- Covers a pump outlet on top of a pool robot and keeps fingers from the impeller.
- Datum: top face of the deck, on the outlet's axis (mm, up positive).
- Deck hole 57.5 diameter. Below it a guide tube begins at −6.2, with a bore of 57.4.
- The impeller's screw head ends at −20.9.
- Round seat in the cover above: diameter 62.9 at 0, 62.4 at its top, 20.7. Two opposite windows in its wall, 10 wide, reach from 0 to 3.2.
- An 8.6 mm finger probe must not pass.
- The jet, about 1.6 litres a second, pushes upward with about 1 N and should leave without swirl.
- The owner must be able to remove it with a screwdriver to clear the impeller.
- Sun and chlorine; 60,000 a year.

The probe sets the openings and the jet sets their depth. Four slats, about 2 mm thick and 26 mm deep, run along the flow and take out swirl. Across their lower ends, five bars 1.8 mm thick at 10 mm pitch leave gaps of 8.2 mm, opening to 8.4 mm through draft; beside the deck hole's wall the gap is 7.9 mm while the grille sits centred. The rim has (62.9 − 62.2) / 2 = 0.35 mm of play in its seat, and with the grille pushed aside this gap is 8.2 mm at the deck and 8.3 mm at the bars' lower edges: the 8.6 mm probe doesn't pass. Bars 1.6 mm thick at 9.8 mm pitch would leave the same gaps between them, but 8.7 to 8.8 mm beside the wall, play included, and the probe would pass there.

The slats and bars reach 5.5 mm into the deck hole. That leaves 15 mm to the impeller's screw.

The rim is 62.2 mm across and stands on the deck. Two tongues, freed by 2 mm slits 14 mm high, carry barbs that snap into the seat's windows. They bend by 0.8 mm going in, a strain of about 1.5 × 1.6 × 0.8 / 11² = 1.6%, which ASA takes at occasional cleaning. A screwdriver in a slit frees a tongue.

ASA is chosen for sunlight. The core forms the slits and the undersides of the barbs, and the cavity their tops, so the mould needs no slides.

The model, in CadQuery:

```python
"""Grille. It stands on the deck and snaps into the front cover; a screwdriver in a slit frees a tongue, and the impeller can then be lifted out. The deck's top face lies at z = 211."""

import math
import cadquery as cq

SIDES = (-1, 1)
DECK = 211
GRILLE_R = 29.5
GRILLE_TOP = 231.7
SLATS = 4
SLAT_T = 1.8
GRILLE_SEAT, GUARD_BARS, GUARD_PITCH, GUARD_H, TONGUE_ARC, TONGUE_L, TONGUE_SLIT, GRILLE_CATCH = 31.2, 5, 10, 5.5, 16, 14, 2, 3.2
OUTLET_D = 57.5


def tan(degrees):
    return math.tan(math.radians(degrees))


def turn(body, degrees):
    return body.rotate((0, 0, 0), (0, 0, 1), degrees)


def turned(*corners, degrees=360):
    """A body of revolution about z from its (r, z) corners."""
    return cq.Workplane("XZ").polyline(corners).close().revolve(degrees, (0, 0), (0, 1))


def sector(degrees, *corners):
    """A part of a body of revolution, centred on +x."""
    return turn(turned(*corners, degrees=degrees), -degrees / 2)


def pad(w, l, root, tip, draft=1.0):
    """A rib, block or pocket from z = root to z = tip, w by l at its root."""
    lean = abs(tip - root) * tan(draft)
    return (
        cq.Workplane("XY", origin=(0, 0, root))
        .rect(w, l)
        .workplane(offset=tip - root)
        .rect(w - 2 * lean, l - 2 * lean)
        .loft(ruled=True)
    )


def tongue_slits():
    """The room that frees a tongue of the grille: a slit at each side, and a gap to the deck."""
    r0, r1 = GRILLE_R - 1, GRILLE_SEAT + 2
    slit = (
        cq.Workplane("XY", origin=((r0 + r1) / 2, 0, DECK))
        .rect(r1 - r0, TONGUE_SLIT + 2 * 0.15)
        .workplane(offset=TONGUE_L)
        .rect(r1 - r0, TONGUE_SLIT)
        .loft(ruled=True)
    )
    room = sector(TONGUE_ARC + 3, (r0, DECK), (r1, DECK), (r1, DECK + 0.5), (r0, DECK + 0.5))
    for k in SIDES:
        room = room.union(turn(slit, k * (TONGUE_ARC + 3) / 2))
    return room


r, top, catch, inside = GRILLE_SEAT - 0.1, GRILLE_TOP - 0.3, DECK + GRILLE_CATCH - 0.1, OUTLET_D / 2 - 0.5
slats = [(0, (k - (SLATS - 1) / 2) * 2 * GRILLE_R / (SLATS + 1)) for k in range(SLATS)]
root = SLAT_T + 2 * (top - DECK) * tan(0.55)

grille = cq.Workplane("XY")
for x, y in slats:
    grille = grille.union(pad(2 * r, root, DECK, top - 0.3, draft=0.55).translate((x, y, 0)))
    grille = grille.union(pad(2 * r, root, DECK, DECK - GUARD_H).translate((x, y, 0)))
for k in range(GUARD_BARS):
    # they stop an 8.6 mm finger probe, even with the grille pushed aside in its seat
    bar = pad(1.8, 2 * r, DECK, DECK - GUARD_H)
    grille = grille.union(bar.translate(((k - (GUARD_BARS - 1) / 2) * GUARD_PITCH, 0, 0)))
grille = grille.intersect(
    turned((0, top), (GRILLE_R + 0.5, top), (GRILLE_R + 0.5, DECK), (inside, DECK), (inside - 0.1, DECK - GUARD_H), (0, DECK - GUARD_H))
)
grille = grille.union(
    turned((GRILLE_R - 0.4, DECK), (r, DECK), (r - 0.27, top - 0.3), (r - 0.55, top), (GRILLE_R - 0.1, top))
)
tongue_catch = sector(TONGUE_ARC - 3, (r - 0.3, DECK + 0.5), (r, DECK + 0.5), (r + 0.9, catch - 0.5), (r + 0.9, catch), (r - 0.3, catch))
for k in SIDES:
    grille = grille.union(turn(tongue_catch, k * 90)).cut(turn(tongue_slits(), k * 90))

result = grille
```
